This is the left wall of the paper bay in a desktop stamping machine; its inner face lies 140 mm left of the middle, and places are (y, z) from the front face and the desk. Flanged bearings, 16 mm outside, for four parallel shafts sit at (299, 62), (371.7, 106.3), (330, 148) and (230, 148); a NEMA 17 motor at (299, 110.6) needs ±1.5 mm along z for its belt; the hood turns on an M4 screw at (162, 240); M3 screws hold the seal bridge at y 324, 360 and 396, z 188, and the platen at (265, 143) and (287, 143), with 66 N between the two; and a 3 mm guard pane drops in at y 215 to 218, down to z 224. A jam door, its inner face at y 403.7, turns on a 4 mm rod at (399, 36) and is clamped by an M3 thumb screw at z 148, 131 mm left of the middle. The drawer's runner, the output tray and its crosspiece, the paper guides, the beams over the rollers and a cable trough are screwed to this wall too, and its screws earth it. It stands on a base at z 9.2 under screwed covers at y 0, z 272 and 172 mm left of the middle, in dry offices, 400 a year.

One flat sheet can hold every axis in a single cut, so relative positions come from the laser and not from assembly. I use 2 mm DC01: 66 N shared by two walls is little, and 2 mm still takes M3 threads.

The bearing seats are reamed to 15.99 mm for a light press. The motor gets upright slots with 3 mm of travel. At the hood's pivot a 5.4 mm hole takes an M4 clinch nut, because that joint is clamped hard.

The foot and the covers' tabs fold outward and leave the inner face clear for the drawer and the paper. The foot is 18 mm wide, tapped for the base's screws, with one dowel hole at y 250 that squares the shafts. Small tabs at front and top carry clinch nuts for the covers. One tab at the rear folds inward, for the jam door's screw; it reaches 15 mm into the bay, behind the drawer and the paper's turn. The pane's slot is 3.4 mm wide and open at the top, so the pane lifts out. Powder coating follows, with the bearing and screw seats, the threads and the holes for clinch nuts, dowel and door rod masked: 0.07 mm of powder all round would leave the 4 mm rod a hole of 3.96 mm.

The model, in CadQuery:

```python
"""Left plate."""

import math
import cadquery as cq

SKIN = 1.2
PLATE = 2
M3 = 3
CLEAR = 3.4
CLINCH_HOLE = 4.2
CLINCH_M4 = 5.4
PRESS = 0.02
SEAM = 0.4  # between the plate's front edge and the cover
SIDES = (-1, 1)
FOOT_H = 8
BAY = 140  # from the middle to each side plate
DEPTH, SHOULDER, TOP = 410, 218, 272
WALL = BAY + PLATE  # the side plates' outer faces
FLOOR = FOOT_H + SKIN
FRONT_SCREW_X, FRONT_SCREW_Z = 155, (21, 202)
LIP_SCREWS = [(76, 209), (245, 209)]
BASE_SCREW_X, BASE_SCREW_Y, FOOT_Y = 151, (50, 365), (24, 215, 390)  # three feet under each side plate
BASE_DOWEL_Y = 250
REAR_Y = 322
REAR_SCREW = (149, 359)
PANEL_Y = DEPTH - SKIN
PIVOT = (162, 240)
PANE_T = 3
PANE_SLOT_Z = 224
PANE_PLAY = 0.2
TRAY_SCREWS = [(90, 130), (190, 130)]  # behind the side guides
WALL_Y = 221
BELT_PITCH = 2
SMALL, LARGE = 20, 40  # pulley teeth
MOTOR_BELT = 79
TURN_BELT = 79
EXIT_BELT = 120
MOTOR_PITCH = 31
MOTOR_PILOT = 22
MOTOR_SLIDE = 3


def pitch_radius(teeth):
    return teeth * BELT_PITCH / (2 * math.pi)


def belt_span(belt, first, second):
    """The distance between two pulleys that a belt of so many teeth sets."""
    free = (belt - (first + second) / 2) * BELT_PITCH
    return (free + math.sqrt(free**2 - 8 * (pitch_radius(second) - pitch_radius(first)) ** 2)) / 4


PATH_Z, REG_Y, SEAL_Y = 158, 330, 276
TYRE_D = 20
BEARING_D = 16
BEARING_SEAT = BEARING_D - 0.01
AXES_R = belt_span(TURN_BELT, SMALL, SMALL) / math.sqrt(2)
PATH_R = AXES_R + TYRE_D / 2
TURN_Z = PATH_Z - PATH_R
INNER_R, OUTER_R = PATH_R - 0.7, PATH_R + 1.8  # the faces of the curved guides
LOWER_ARC = (-70, -52)
PLATEN_HALF = 23
SHAFTS = {
    "pickup": (299, 62),
    "turn": (REG_Y + AXES_R, TURN_Z),
    "feed": (REG_Y, PATH_Z - TYRE_D / 2),
    "exit": (REG_Y - belt_span(EXIT_BELT, SMALL, SMALL), PATH_Z - TYRE_D / 2),
}
PICK_Y, PICK_Z = SHAFTS["pickup"]
EXIT_Y = SHAFTS["exit"][0]
MOTOR_SPAN = belt_span(MOTOR_BELT, SMALL, LARGE)
MOTOR_AT = (PICK_Y, PICK_Z + MOTOR_SPAN)  # pickup motor
BEAM_Z, BEAM_W, BEAM_SCREWS = 22, 24, [(-5, 13), (5, 13)]  # from the nip
DOOR_Y = REG_Y + PATH_R + BEAM_Z
DOOR_PIVOT = (399, 36)
DOOR_SCREW = (131, 148)
DOOR_TAB = (17, 20)
RUNNER_SCREWS = [(47, 40), (235, 40), (298, 19.5)]
PIN_HOLE = 4.1
DECK_Z = 200
DOWEL_D = 3
TROUGH_Y = 395
TROUGH_Z = 230
UP = (0, 0, 1)
DOWN = (0, 0, -1)
REAR = (0, 1, 0)
FRONT = (0, -1, 0)


def grid(pitch, centre=(0, 0)):
    return [(centre[0] + a * pitch[0] / 2, centre[1] + b * pitch[1] / 2) for a in SIDES for b in SIDES]


def flange(start, end, back, up, height, t, corner):
    """A leg folded square to a sheet. Their outer faces meet from start to end; the sheet lies toward back, from 2 t on."""
    back, up = cq.Vector(*back), cq.Vector(*up)
    normal = back.cross(up)
    run = cq.Vector(*end) - cq.Vector(*start)
    mid = 2 * t - t * math.sqrt(0.5)
    outer_mid = 2 * t - 2 * t * math.sqrt(0.5)
    return (
        cq.Workplane(cq.Plane(origin=start, xDir=back, normal=normal))
        .moveTo(2 * t, 0)
        .lineTo(2 * t, t)
        .threePointArc((mid, mid), (t, 2 * t))
        .lineTo(t, height)
        .lineTo(0, height)
        .lineTo(0, 2 * t)
        .threePointArc((outer_mid, outer_mid), (2 * t, 0))
        .close()
        .extrude(run.dot(normal))
        .faces(cq.selectors.DirectionMinMaxSelector(up, True))
        .edges(cq.selectors.ParallelDirSelector(back))
        .fillet(corner)
    )


def on_turn(angle, along=0, out=0):
    """(y, z) from where a flat touches the turn's outer face at an angle: along the sheet's way, and outward."""
    c, s = math.cos(math.radians(angle)), math.sin(math.radians(angle))
    return REG_Y + (OUTER_R + out) * c - along * s, TURN_Z + (OUTER_R + out) * s + along * c


NIPS = {
    "feed": (REG_Y, PATH_Z),
    "exit": (EXIT_Y, PATH_Z),
}
TAB_Y = (SEAL_Y + PLATEN_HALF + 2, 316)  # the curved guides end, and are screwed, just behind the platen
EXIT_GUIDE_Y, EXIT_GUIDE_Z = 203, TURN_Z + OUTER_R
PANE_Y = EXIT_Y - BEAM_W / 2
TAB_SCREWS = {  # tapping screws
    "inner guide": [(sum(TAB_Y) / 2, TURN_Z + INNER_R - 9), (REG_Y - 6, TURN_Z - INNER_R + 9)],
    "lower guide": [on_turn(LOWER_ARC[0], along, 9) for along in (-8, -20)],
    "feed guide": [(sum(TAB_Y) / 2, EXIT_GUIDE_Z + 9), (sum(TAB_Y) / 2, EXIT_GUIDE_Z + 18)],
    "exit guide": [(EXIT_GUIDE_Y + 7, EXIT_GUIDE_Z + 9), (EXIT_GUIDE_Y + 7, EXIT_GUIDE_Z + 18)],
    "exit wall": [(WALL_Y + 10, 118), (WALL_Y + 10, 131)],
    "crosspiece": [(12, 82), (12, 104)],
    "trough": [(TROUGH_Y + side * 4.5, TROUGH_Z + 9) for side in SIDES],
    **{f"{name} beam": [(y + u, z + v) for u, v in BEAM_SCREWS] for name, (y, z) in NIPS.items()},
}
FRAME_SCREWS = {  # M3
    "platen": [(SEAL_Y - 11, 143), (SEAL_Y + 11, 143)],
    "bridge": [(y, DECK_Z - 12) for y in (324, 360, 396)],
}

side = -1

bend, x, out = 2 * PLATE, side * BAY, (side, 0, 0)
nose, rear, roof, rim = SKIN + bend, PANEL_Y - 2.5, TOP - SKIN, SHOULDER - 2 * SKIN
low, high = FRONT_SCREW_Z
tab_low, tab_high = (DOOR_SCREW[1] + way * DOOR_TAB[1] / 2 for way in SIDES)

# (y, z) or (y, z, radius)
corners = [
    (nose, FLOOR + bend), (rear, FLOOR + bend), (rear, roof - bend, 8), (REAR_Y + 4, roof - bend, 3), (REAR_Y + 4, PIVOT[1] + 9, 2),
    (PIVOT[0] - 14, PIVOT[1] + 9, 12), (PIVOT[0] - 5, rim, 2), (nose, rim), (nose, high - 9), (SKIN + SEAM, high - 9), (SKIN + SEAM, low + 9), (nose, low + 9),
]
plate = cq.Workplane("YZ", origin=(x, 0, 0)).polyline([c[:2] for c in corners]).close().extrude(side * PLATE)
for y, z, radius in (c for c in corners if len(c) > 2):
    plate = plate.edges("|X").edges(cq.selectors.NearestToPointSelector((x + side * PLATE / 2, y, z))).fillet(radius)

screws = [p for points in (*TAB_SCREWS.values(), *FRAME_SCREWS.values(), RUNNER_SCREWS, LIP_SCREWS) for p in points]
plate = (
    plate
    # for the guard pane
    .moveTo(PANE_Y - PANE_T - PANE_PLAY, PANE_SLOT_Z)
    .rect(PANE_T + 2 * PANE_PLAY, TOP - PANE_SLOT_Z, centered=False)
    .cutBlind(side * PLATE)
    # relieves the jam door's tab
    .moveTo(DOOR_Y - bend - 1, tab_low - PLATE)
    .rect(DEPTH - (DOOR_Y - bend - 1), DOOR_TAB[1] + 2 * PLATE, centered=False)
    .cutBlind(side * PLATE)
    .moveTo(DOOR_Y - bend - 1, tab_low)
    .rect(1, DOOR_TAB[1], centered=False)
    .extrude(side * PLATE)
    .pushPoints([DOOR_PIVOT])
    .circle(PIN_HOLE / 2)
    .cutBlind(side * PLATE)
    .pushPoints(list(SHAFTS.values()))
    .circle(BEARING_SEAT / 2)  # N7, for F688ZZ
    .cutBlind(side * PLATE)
    .pushPoints(screws)
    .circle(CLEAR / 2)
    .cutBlind(side * PLATE)
    .pushPoints(TRAY_SCREWS)
    .circle(M3 / 2)
    .cutBlind(side * PLATE)
    .pushPoints([PIVOT])
    .circle(CLINCH_M4 / 2)
    .cutBlind(side * PLATE)
    # NEMA 17, in slots to tension its belt
    .pushPoints([MOTOR_AT])
    .slot2D(MOTOR_SLIDE + MOTOR_PILOT + 0.4, MOTOR_PILOT + 0.4, 90)
    .cutBlind(side * PLATE)
    .pushPoints(grid((MOTOR_PITCH, MOTOR_PITCH), MOTOR_AT))
    .slot2D(MOTOR_SLIDE + CLEAR, CLEAR, 90)
    .cutBlind(side * PLATE)
)

# air passes under the tray
air = (
    cq.Workplane("YZ", origin=(x, 0, 0))
    .moveTo(35, 68)
    .rect(205 - 35, 112 - 68, centered=False)
    .extrude(side * PLATE)
    .edges("|X")
    .fillet(8)
)
plate = plate.cut(air)

plate = plate.union(flange((x, 8, FLOOR), (x, rear - 5, FLOOR), UP, out, 18, PLATE, corner=3))
plate = plate.union(flange((x, REAR_SCREW[1] - 15, roof), (x, REAR_SCREW[1] + 15, roof), DOWN, out, 16, PLATE, corner=3))
for z in FRONT_SCREW_Z:
    plate = plate.union(flange((x, SKIN, z - 7), (x, SKIN, z + 7), REAR, out, 22, PLATE, corner=3))
plate = plate.union(
    flange((side * WALL, DOOR_Y, tab_low), (side * WALL, DOOR_Y, tab_high), FRONT, (-side, 0, 0), DOOR_TAB[0], PLATE, corner=3)
)

floor = cq.Workplane("XY", origin=(0, 0, FLOOR))
plate = plate.cut(floor.pushPoints([(side * BASE_SCREW_X, y) for y in BASE_SCREW_Y + FOOT_Y]).circle(M3 / 2).extrude(PLATE))
plate = plate.cut(floor.pushPoints([(side * BASE_SCREW_X, BASE_DOWEL_Y)]).circle((DOWEL_D - PRESS) / 2).extrude(PLATE))

# The clinch nuts behind the tabs: for the housing, the rear cover and the jam door.
plate = plate.cut(
    cq.Workplane("XZ", origin=(0, SKIN, 0))
    .pushPoints([(side * FRONT_SCREW_X, z) for z in FRONT_SCREW_Z])
    .circle(CLINCH_HOLE / 2)
    .extrude(-PLATE)
)
plate = plate.cut(
    cq.Workplane("XY", origin=(0, 0, roof))
    .pushPoints([(side * REAR_SCREW[0], REAR_SCREW[1])])
    .circle(CLINCH_HOLE / 2)
    .extrude(-PLATE)
)
plate = plate.cut(
    cq.Workplane("XZ", origin=(0, DOOR_Y, 0))
    .pushPoints([(side * DOOR_SCREW[0], DOOR_SCREW[1])])
    .circle(CLINCH_HOLE / 2)
    .extrude(PLATE)
)

result = plate
```
